- Separates the gear room of an air tool from its motor, and passes on the clamp force between them.
- Datum: the ring gear's rear face, a ring from 29 to 36.5 mm diameter. The motor's front plate begins 2.6 mm behind it.
- A steel planet carrier (outside 25.5, bore 11) turns at up to 5,200 rpm in front. It floats endways and can drift back 0.4 mm until it touches this part.
- The motor shaft, 7 mm in diameter here, passes through the middle; its 9.5 mm pinion must pass at assembly.
- Behind lies a ball bearing of 22 mm outside diameter that can slide 0.5 mm toward this part.
- A 2 mm dowel crosses it 15.2 mm off the axis.
- Barrel bore 36.5; clamp force 5 kN; some grease. Yearly need: 400.

This washer is also a thrust face, because the floating carrier may rub on it. Steel on steel with little grease could seize, so it is phosphor bronze.

Its 19 mm bore does two jobs. The carrier finds a broad ring to run on, from the bore out to its own 25.5 mm edge. And the washer reaches 1.5 mm in front of the bearing's outer ring all round, so the bearing cannot slide into the gear. The shaft still has 6 mm of air around it.

The outside is 36.47 mm, a close slide in the barrel, and the thickness is the 2.6 mm given. A hole of 2.1 mm lets the dowel through. It is turned from both sides, the second in a step collet because the piece is thin, and the hole is drilled in a jig.

The model, in OpenSCAD:

```openscad
// Gear spacer.

$fn = 192;

EDGE = 0.3;  // broken edge
SLIP = 0.03;  // play of a located piece
BARREL_BORE = 36.5;
GEAR_SPACER_L = 2.6;
GEAR_SPACER_BORE = 19;
FRONT_DOWEL = [2, 18, 15.2, 3.5];  // diameter, length, radius (1.5 d inside the rim), length in the motor's cylinder, behind the front plate
DOWEL_PLAY = 0.1;
STACK_D = BARREL_BORE - SLIP;

eps = 0.01;

// Ring with all four edges broken.
module ring(d, bore, length, edge) {
    wall = (d - bore) / 2;
    rotate_extrude()
        translate([bore / 2, 0])
            hull() {
                translate([edge, 0]) square([wall - 2 * edge, length]);
                translate([0, edge]) square([wall, length - 2 * edge]);
            }
}

difference() {
    ring(STACK_D, GEAR_SPACER_BORE, GEAR_SPACER_L, EDGE);
    translate([FRONT_DOWEL[2], 0, -eps])
        cylinder(d = FRONT_DOWEL[0] + DOWEL_PLAY, h = GEAR_SPACER_L + 2 * eps);
}
```
